- Links a finger slider in the deck of a rescue board to the locking bolt deep in the hull, and moves with both by 10 mm.
- Heights are from the bolt's axis.
- Below: the bolt has a flat seat at 4.5 mm, with walls 9.1 mm apart along the travel and a 5.5 mm hole for an M5 screw from underneath.
- Above: the slider's underside is at 102 mm. It has a slot 3 mm deep, 9.1 mm wide along the travel and 13 mm across, and takes an M5 screw from on top.
- Between 8 and 13 mm up it passes a slot 10.4 mm wide and 20.4 mm long, whose ends stop the travel.
- The slider must not twist in its pocket.
- A finger pushes with 20 N, at worst 50 N, 112 mm up.
- Wet with salt water, and sandy. 1,000 a year.

Bending at the foot decides the section. A push of 50 N acts about 107 mm above the bolt's seat and makes 5.4 N m. A 10 mm bar, less its flats and thread, has a section modulus of about 88 mm³ there, which gives about 60 MPa. That is light work for 316 stainless steel, and 10 mm fits the stop slot with 0.4 mm of play.

The post is bright bar, cut to 100.5 mm so that it stands on the bolt's seat and reaches the bottom of the slider's slot. Each end is tapped M5, 10 mm deep, and a screw draws it tight.

Screws alone would let the slider turn. So each end has two flats, 9 mm apart and 4 mm long, which key it in the seat and in the slot. The flats of each side are milled at both ends in one set-up, which lines the slider up with the bolt.

CAD program (CadQuery, mm):

```python
"""Lock post. It stands on Z = 0, the bolt's seat, 4.5 above the bolt's axis; Y runs along the travel. SLIDER_Z and BOLT_Z are heights above the hull's bottom."""

import cadquery as cq

SIDES = (1, -1)  # the two flats of each end
SLIDER_Z = 145
BOLT_Z = 43
BOLT_FLAT = 4.5
POST_D = 10
POST_TAP = 10
POST_FLATS = 9
POST_KEY = 3


def turned(profile):
    """A solid of revolution from (radius, z) points."""
    return cq.Workplane("XZ").polyline(profile).close().revolve(360, (0, 0), (0, 1))


PITCH = {3: 0.5, 4: 0.7, 5: 0.8, 6: 1, 8: 1.25, 16: 1.5}


def tapped(thread, depth):
    """A blind tapped hole: the drill runs three pitches further, and leaves its point."""
    core, drilled = (thread - PITCH[thread]) / 2, depth + 3 * PITCH[thread]
    return turned([(0, 1), (thread / 2, 1), (thread / 2, -depth), (core, -depth), (core, -drilled), (0, -drilled - 0.6 * core)])


POST_L = SLIDER_Z + POST_KEY - BOLT_Z - BOLT_FLAT

hole = tapped(5, POST_TAP)
flats = (
    cq.Workplane("XY")
    .pushPoints([(0, s * POST_FLATS) for s in SIDES])
    .rect(POST_D, POST_FLATS)
    .extrude(-(POST_KEY + 1))
)

post = cq.Workplane("XY").circle(POST_D / 2).extrude(POST_L)
for tool in (hole, flats):
    post = post.cut(tool.rotate((0, 0, 0), (1, 0, 0), 180))
    post = post.cut(tool.translate((0, 0, POST_L)))

result = post
```
